The slack end of a hoist's load chain needs an end stop. If the lower limit switch fails, the chain runs out until this stop meets the steel foot through which the chain enters the hoist. It then carries the load, and must not break below 40 kN.

Measure along the chain from the middle of its last link:

- the link is of 7.9 mm wire and 26 mm wide; its end runs from 11 mm (inside) to 18.9 mm (outside)
- the next link comes to within 3.1 mm of the middle, on the other side.

The foot's opening is a cross of two slots, 13 x 30 and 10 x 31.5 mm. The stop must never enter it.

In normal use the stop drops first into the chain container, whose mouth is 112 mm across and centred 32 mm from the falling chain. It must not catch on the rim. The chain is oiled by hand, and the air is dusty. We need 12,000 a year.

A 34 mm round cannot pass a cross whose longest slot is 31.5 mm, however it turns. It also clears the container's rim by 112 / 2 - 32 - 17 = 7 mm. That makes it a simple job from C45 bar: turned, cross drilled, slotted and zinc plated.

The slot is 8.5 mm wide, which leaves the link 0.3 mm on each side, and its floor lies 0.6 mm beyond the link's end. The open end stops 2.1 mm short of the next link, so the chain can still bend there.

An 8 mm hole, 6.9 mm from the link's middle, takes a spring pin right behind the link's end. With a pin 32 mm long, each cheek bears on 11.75 mm of it. At 40 kN that is 40,000 / (8 x 2 x 11.75) = 213 MPa on the steel.

The closed end tapers from 34 to 20 mm over its last 8 mm and leads the stop into the container.

CAD program (build123d, mm):

```python
"""Chain stop. A round fork, pinned through the last link. It is too large to pass the entry, and its cone leads it into the container"""

from build123d import *

STOP_D = 34
STOP_PIN_D = 8
STOP_PIN_X = 6.9
ADD = Mode.ADD
CUT = Mode.SUBTRACT


def disc(d, *spots):
    with BuildSketch() as sketch:
        with Locations(*(spots or [(0, 0)])):
            Circle(d / 2)
    return sketch.sketch


def oblong(x0, x1, y0, y1, r=0):
    with BuildSketch() as sketch:
        with Locations(((x0 + x1) / 2, (y0 + y1) / 2)):
            Rectangle(abs(x1 - x0), abs(y1 - y0))
        if r:
            fillet(sketch.vertices(), r)
    return sketch.sketch


def polygon(points, r=0):
    """Corners (x, y) with the radius r, or (x, y, radius)."""
    with BuildSketch() as sketch:
        Polygon(*[p[:2] for p in points], align=None)
        for x, y, radius in ((*p, r)[:3] for p in points):
            if radius:
                fillet(sketch.vertices().sort_by_distance((x, y))[0], radius)
    return sketch.sketch


def prism(sketch, start, end, mode=ADD, draft=0, on=Plane.XY):
    """Extrudes a sketch from start to end; with draft it narrows on the way."""
    faces = [face if face.normal_at().Z > 0 else -face for face in sketch.faces()]
    body = extrude(faces, abs(end - start), taper=draft, mode=Mode.PRIVATE)
    if end < start:
        body = body.mirror(Plane.XY)
    add(body.moved(on.offset(start).location), mode=mode)


def turned(points, mode=ADD, spots=((0, 0),), on=Plane.XY):
    """Revolves a profile of (radius, z) about Z, or about each of some places."""
    body = revolve(Plane.XZ * polygon(points), Axis.Z, mode=Mode.PRIVATE)
    add([body.moved(on.location * Pos(spot)) for spot in spots], mode=mode)


STOP_START, STOP_END, STOP_SLOT = -1, 25, (19.5, 8.5)  # the slot's floor and width
STOP_SIDE = [(STOP_D - 2, STOP_START), (STOP_D, STOP_START + 1), (STOP_D, STOP_END - 8), (STOP_D - 14, STOP_END)]

floor, gap = STOP_SLOT
with BuildPart() as part:
    turned([(0, STOP_START), *[(d / 2, x) for d, x in STOP_SIDE], (0, STOP_END)], on=Plane.YZ)
    prism(oblong(STOP_START, floor, -STOP_D, STOP_D), -gap / 2, gap / 2, CUT)
    prism(disc(STOP_PIN_D, (STOP_PIN_X, 0)), -STOP_D, STOP_D, CUT)

result = part.part
```
